Each of two code discs in a wooden lock must stay where it was last pushed, so something has to press on its rim with about 1 N, lightly enough for a dial turned by two fingers; 40,000 are needed a year. The disc is 4 mm thick with a 32 mm radius, and its rim dips at a gate whose edges are eased down to 31 mm. From the disc's centre, two fixed horizontal plates face each other 23 mm above and below, each with a 3.9 x 4 mm slot centred 43 mm to the left in the disc's own layer; those plates end at 49 mm, and neighbouring fixed plates leave 4.5 mm of thickness.

A bought steel spring would need its own fixing, while a thin leaf of wood can be cut together with its post. So the whole spring is one laser-cut piece of 4 mm birch plywood.

A 6 mm wide post stands between the two plates and is held by a 4 mm tab at each end. From its foot rises a leaf 1.8 mm thick and 31 mm long. At the leaf's top a round pad of 4 mm radius rests on the rim.

The pad is cut 0.7 mm into the disc's circle, so the rim bends the leaf back by that much. With plywood at about 7 GPa this gives close to 1 N, and 1 x 31 / 2.16 = 14 MPa at the leaf's root.

Left free, the pad reaches in to 31.3 mm. The gate's edges start lower, at 31 mm, so the pad rides up them and doesn't catch.

The part in FreeCAD (millimetres):

```python
"""Friction spring. The leaf presses its round pad on the rim with about 1 N, so that a code disc stays where it was last pushed.
Drawn lying flat, from the disc's centre; in the lock its Y axis points up."""

import FreeCAD as App
import Part
from FreeCAD import Vector
from math import cos, radians, sin

T = 4  # birch plywood, sanded and sorted to 3.8 to 4; joints grip on cut sizes, never on the thickness
LEAD_IN = 0.5
DISC_R = 32
SPRING_X, SPRING_POST, SPRING_LEAF, SPRING_FOOT = -43, 6, 1.8, -19
PAD_R, PAD_ANGLE, PRELOAD = 4, 160, 0.7  # the leaf is drawn as cut: the rim bends it back by the preload
PACK_Z = 23


def polar(radius, angle):
    return radius * cos(radians(angle)), radius * sin(radians(angle))


LEAF_MIDDLE = -DISC_R - 1 - SPRING_LEAF / 2

pad = polar(DISC_R + PAD_R - PRELOAD, PAD_ANGLE)
left, right = SPRING_X - SPRING_POST / 2, SPRING_X + SPRING_POST / 2
near, far = LEAF_MIDDLE + SPRING_LEAF / 2, LEAF_MIDDLE - SPRING_LEAF / 2

# One bar through the post makes the tabs at both ends
tabs = Part.makeBox(T, 2 * (PACK_Z + T), T, Vector(SPRING_X - T / 2, -PACK_Z - T, 0))
tabs = tabs.makeFillet(LEAD_IN, [e for e in tabs.Edges if abs(e.CenterOfMass.z - T / 2) < 0.01])

outline = Part.makePolygon([
    Vector(left, -PACK_Z, 0),
    Vector(near, -PACK_Z, 0),
    Vector(near, pad[1], 0),
    Vector(far, pad[1], 0),
    Vector(far, SPRING_FOOT, 0),
    Vector(right, SPRING_FOOT, 0),
    Vector(right, PACK_Z, 0),
    Vector(left, PACK_Z, 0),
    Vector(left, -PACK_Z, 0),
])
part = Part.Face(outline).extrude(Vector(0, 0, T))

# the two upright edges at the foot of the slot
foot_edges = [
    e for e in part.Edges
    if abs(e.CenterOfMass.y - SPRING_FOOT) < 0.01 and abs(e.CenterOfMass.z - T / 2) < 0.01
]
part = part.makeFillet(1, foot_edges)
part = part.fuse(Part.makeCylinder(PAD_R, T, Vector(*pad, 0)))
part = part.fuse(tabs).removeSplitter()

result = part
Part.show(result)
```
